- Holds and insulates the two charging contacts at the front of a mobile robot, which drives up to a dock with sprung pins.
- Datum: centre of the block; x across, z up.
- Contacts: metal strips 116 × 20 × 3, corners R3, centred at z = ±17. Each has two M4 studs at x = ±40, 20 long, with a weld collar Ø5.5 × 1; washers, nuts and a cable lug need the last 8 of each stud.
- Robot's front wall: steel, 1.5 thick, with a window of 125.8 × 60.8 and four 3.8 holes at (±67.5, ±22.5) for M3 screws from outside.
- The strips must be the foremost surface here, so that the pins touch nothing else.
- 24 V, 5 A; indoor air, drips. The pins push the strips inward at every docking.
- 300 a year.

The block must insulate, keep its size in damp air and take threads, and 300 a year don't pay for a mould. I mill it from black acetal plate.

It goes in from behind. The front part, 125 × 60, fills the wall's window and stands 3 proud of it; a flange 145 wide and 8 thick stays behind the wall. The M3 screws are tapped into the flange. They pull it forward against the wall, which also stops it from moving out.

Each strip lies in a pocket 2.5 deep with 0.2 of play all round, so it stands 0.5 above the plastic and the pins meet metal first. The pocket's floor backs the strip against their push, and the four screws pass it on to the wall. Between the pockets 13.6 of acetal remains as insulation. Counterbores of 7 × 1.5 swallow the weld collars, so the strips lie flat. Behind the pockets 10 of plastic is left, and therefore 10 of each stud for nuts and lug.

The part in build123d (millimetres):

```python
"""Contact carrier, drawn lying on its back: that lies on z = 0, z points out of the robot's front, and the brief's z runs along y. DOCK_Z is the height of its centre above the floor."""

from build123d import *

SIDES = (-1, 1)
UP = (Align.CENTER, Align.CENTER, Align.MIN)
SKIN = 1.5  # sheet of the shell
CLEAR = {2.5: 2.7, 3: 3.4, 4: 4.5, 5: 5.5, 6: 6.6}  # clearance holes
DOCK_Z, DOCK_W, DOCK_H, DOCK_PROUD = 100, 125, 60, 3
DOCK_SCREWS = [(s * 67.5, DOCK_Z + k * 22.5) for s in SIDES for k in SIDES]
STRIP_W = 116
STRIP_H = 20
STRIP_R = 3
STRIP_PITCH = 34
STRIP_SUNK = 2.5
DOCK_FLANGE_W = 145
DOCK_FLANGE_T = 8
STUD_X = 40
STUD_SINK_D = 7
STUD_SINK = 1.5
DOCK_T = DOCK_FLANGE_T + SKIN + DOCK_PROUD

with BuildPart() as carrier:
    Box(DOCK_FLANGE_W, DOCK_H, DOCK_FLANGE_T, align=UP)
    Box(DOCK_W, DOCK_H, DOCK_T, align=UP)
    with BuildSketch(Plane.XY.offset(DOCK_T)):
        with GridLocations(0, STRIP_PITCH, 1, 2):
            RectangleRounded(STRIP_W + 0.4, STRIP_H + 0.4, STRIP_R + 0.2)
    extrude(amount=-STRIP_SUNK, mode=Mode.SUBTRACT)
    with Locations((0, 0, DOCK_T - STRIP_SUNK)):  # the studs, with room for their weld collars
        with GridLocations(2 * STUD_X, STRIP_PITCH, 2, 2):
            CounterBoreHole(CLEAR[4] / 2, STUD_SINK_D / 2, STUD_SINK)
    with Locations(*[(x, z - DOCK_Z) for x, z in DOCK_SCREWS]):
        Hole(3 / 2)  # M3

result = carrier.part
```
